Inside a bathroom cabinet, an upright board separates a drawer bay from a door bay with a washbasin's drain in it. It carries one slide of each of two drawers and one end of a shelf.

Datum: the face toward the drawers; y back from the cabinet's front, z up from its underside.
- Stands on a floor board at z = 18; back sheet at y = 589.
- Slide screws at z = 58 and 257. Left-hand slides use y = 55, 247 and 407; right-hand ones y = 87, 279 and 439. Each slide brings 100 N, and the drawer opens by 450 mm.
- A post's face is 45 mm away on the door side; a filler joins the two.
- Shelf pins, 5 mm, at y = 137 and 543, z = 54 to 150 in 32 mm steps, 37.5 N each.
- Keep clear: the drawers' fronts, which reach back to y = 18, drain fittings from 32 mm on the door side, anything above z = 425, and hoses behind y = 500 above z = 200.

The cabinet has one at each end of its drawers: 1,000 a year.

One board can serve both ends of the drawers if it has no handed face. So the slide and pin holes go right through, with both slide patterns in every board, and either face takes either fitting.

Plywood 18 mm thick leaves 14 mm to the drain fittings and holds the 16 mm slide screws. The top stops at z = 404. At the rear the board is cut away behind y = 490 and above z = 190, which lets the hoses cross with 10 mm to spare along its straight edges. The cut's inner corner has a 20 mm radius, which suits the router, leaves no sharp notch and still clears the hoses by 5.9 mm.

The full depth remains below the cut, so the lower rear edge can still be glued to the back sheet. Three 8 mm dowels, 29 mm deep in the lower edge, fix the board to the floor.

The model, in FreeCAD:

```python
"""Outer partition; x is measured from the middle of its thickness. Bored through, so that either face takes slides or shelf pins."""

import math

import FreeCAD as App
import Part
from FreeCAD import Vector

T = 18  # case plywood, rails and frames
THIN = 6  # back, panels and drawer bottoms
DOWEL_D, DOWEL_L, DOWEL_IN = 8, 40, 11  # DOWEL_IN: its length in the face of a board
SMALL = 3.5  # wood screws
PILOT = {SMALL: 2.5}
GAP = 3
FRONT_H = 196
ROW = FRONT_H + GAP
CASE_D = 595
FRONT_Z = T + GAP
BACK_Y = CASE_D - THIN
PARTITION_DOWELS = (84, 276, 532)
PARTITION_Y = T + 2
OUTER_TOP = 404
PIPE_Y = 490
PIPE_Z = (190, 420)
PIPE_R = 20
PIN_D, PIN_Y, PIN_Z = 5, (137, 543), (54, 86, 118, 150)  # 32 mm system holes
WALL = 12
RECESS = 13
BOX_Z = 14
SLIDE_Y = T + WALL + 2
SLIDE_Z = BOX_Z + RECESS
SLIDE_SCREWS = {hand: [T + 37 + 32 * n - SLIDE_Y for n in holes] for hand, holes in ((1, (0, 6, 11)), (-1, (1, 7, 12)))}  # left and right miss each other
SLIDE_SCREW_Z = 10
HANDS = (-1, 1)


def bore(d, y, z):
    return Part.makeCylinder(d / 2, T + 2, Vector(-T / 2 - 1, y, z), Vector(1, 0, 0))


slide_screws = [
    (SLIDE_Y + y, FRONT_Z + r * ROW + SLIDE_Z + SLIDE_SCREW_Z)
    for hand in HANDS
    for y in SLIDE_SCREWS[hand]
    for r in (0, 1)
]

x = -T / 2
arc_start = Vector(x, PIPE_Y + PIPE_R, PIPE_Z[0])
arc_end = Vector(x, PIPE_Y, PIPE_Z[0] + PIPE_R)
arc_mid = Vector(
    x,
    PIPE_Y + PIPE_R * (1 - math.sqrt(0.5)),
    PIPE_Z[0] + PIPE_R * (1 - math.sqrt(0.5)),
)
outline = Part.makePolygon([
    arc_end,
    Vector(x, PIPE_Y, OUTER_TOP),
    Vector(x, PARTITION_Y, OUTER_TOP),
    Vector(x, PARTITION_Y, T),
    Vector(x, BACK_Y, T),
    Vector(x, BACK_Y, PIPE_Z[0]),
    arc_start,
])
pipe_arc = Part.Arc(arc_start, arc_mid, arc_end).toShape()  # room for the pipes
partition = Part.Face(Part.Wire(outline.Edges + [pipe_arc])).extrude(Vector(T, 0, 0))

partition = partition.cut([bore(PILOT[SMALL], y, z) for y, z in slide_screws])
partition = partition.cut([
    Part.makeCylinder(DOWEL_D / 2, DOWEL_L - DOWEL_IN + 1, Vector(0, y, T))
    for y in PARTITION_DOWELS
])
partition = partition.cut([bore(PIN_D, y, z) for y in PIN_Y for z in PIN_Z])

result = partition
Part.show(result)
```
